Our 1,150 kg battery cabinet has a light frame that needs closing and bracing at the back, where it stands against a wall and nobody sees it. From a datum on the frame's centre line, 1,033 mm above the floor, the frame offers M6 threads in two columns at ±330 mm, five in each at a pitch of 432 mm, and in two rows at ±913 mm, three in each at a pitch of 250 mm; rivet heads 13 mm wide and 3 mm high stand at ±329 mm, 906 mm down. The side panels leave 684 mm between them, and the frame runs from 933 mm below the datum to 935.5 mm above. Cooling air must rise from floor to roof, and a sideways push over concrete can reach 5.6 kN; 1,000 cabinets a year.

A plain flat sheet closes the back and, screwed down all round, keeps the frame from leaning sideways.

- **Material and process:** galvanised steel, 1.5 mm, laser cut. It faces a wall, so it needs no paint, and bare zinc bonds it to the frame through its screws.
- **Strength:** the whole push gives 5,600 N / (636 x 1.5 mm²) = 6 N/mm² of shear at the weakest row of holes, far below yield; buckling is to be tested.
- **Outline:** 682 x 1,865 mm, which leaves 1 mm to each side panel. The frame backs the edges, so they need no flanges.
- **Screw holes:** sixteen of 8 mm. M6 screws have 2 mm of play in them, for the frame's tolerance.
- **Rivet windows:** two of 16 mm. The rivet heads are higher than the sheet is thick and would otherwise hold it off the frame.
- **No vents:** openings here would let air bypass the path from floor to roof.

The part in OpenSCAD (millimetres):

```openscad
// Rear panel.

$fn = 96;

BOTH = [-1, 1];
PANEL_HOLE = 8;  // for M6, with play for the frame's tolerance
WIDTH = 700;
SKIN = 1.5;
SKIN_Z = 103;  // lower edge of door and panels
MID_Z = 1033;  // middle of the screw rows, the hinges and the handle
BODY_X = WIDTH / 2;
FRAME_X = BODY_X - SKIN;
REAR_W = 682;
REAR_TOP = 1968;
SCREW_INSET = 18.5;  // from the frame's corner
RIVET_INSET = 19.5;  // from the frame's corner
SCREW_X = FRAME_X - SCREW_INSET;
SCREW_ROWS = [for (k = [-2:2]) 432 * k];  // about MID_Z
EDGE_SCREW_X = [-250, 0, 250];
EDGE_SCREW_RISE = 913;
RIVET_Z = 127;
RIVET_WINDOW = 16;
CORNER_R = 1;

module rounded_rectangle(width, height, r) {
    offset(r = r)
        translate([r - width / 2, r])
            square([width - 2 * r, height - 2 * r]);
}

module panel() {
    rotate([90, 0, 0])
        linear_extrude(height = SKIN)
            difference() {
                translate([0, SKIN_Z - MID_Z])
                    rounded_rectangle(REAR_W, REAR_TOP - SKIN_Z, CORNER_R);

                for (s = BOTH) {
                    for (z = SCREW_ROWS)
                        translate([s * SCREW_X, z])
                            circle(d = PANEL_HOLE);
                    for (x = EDGE_SCREW_X)
                        translate([x, s * EDGE_SCREW_RISE])
                            circle(d = PANEL_HOLE);
                    translate([s * (FRAME_X - RIVET_INSET), RIVET_Z - MID_Z])
                        circle(d = RIVET_WINDOW);
                }
            }
}

panel();
```
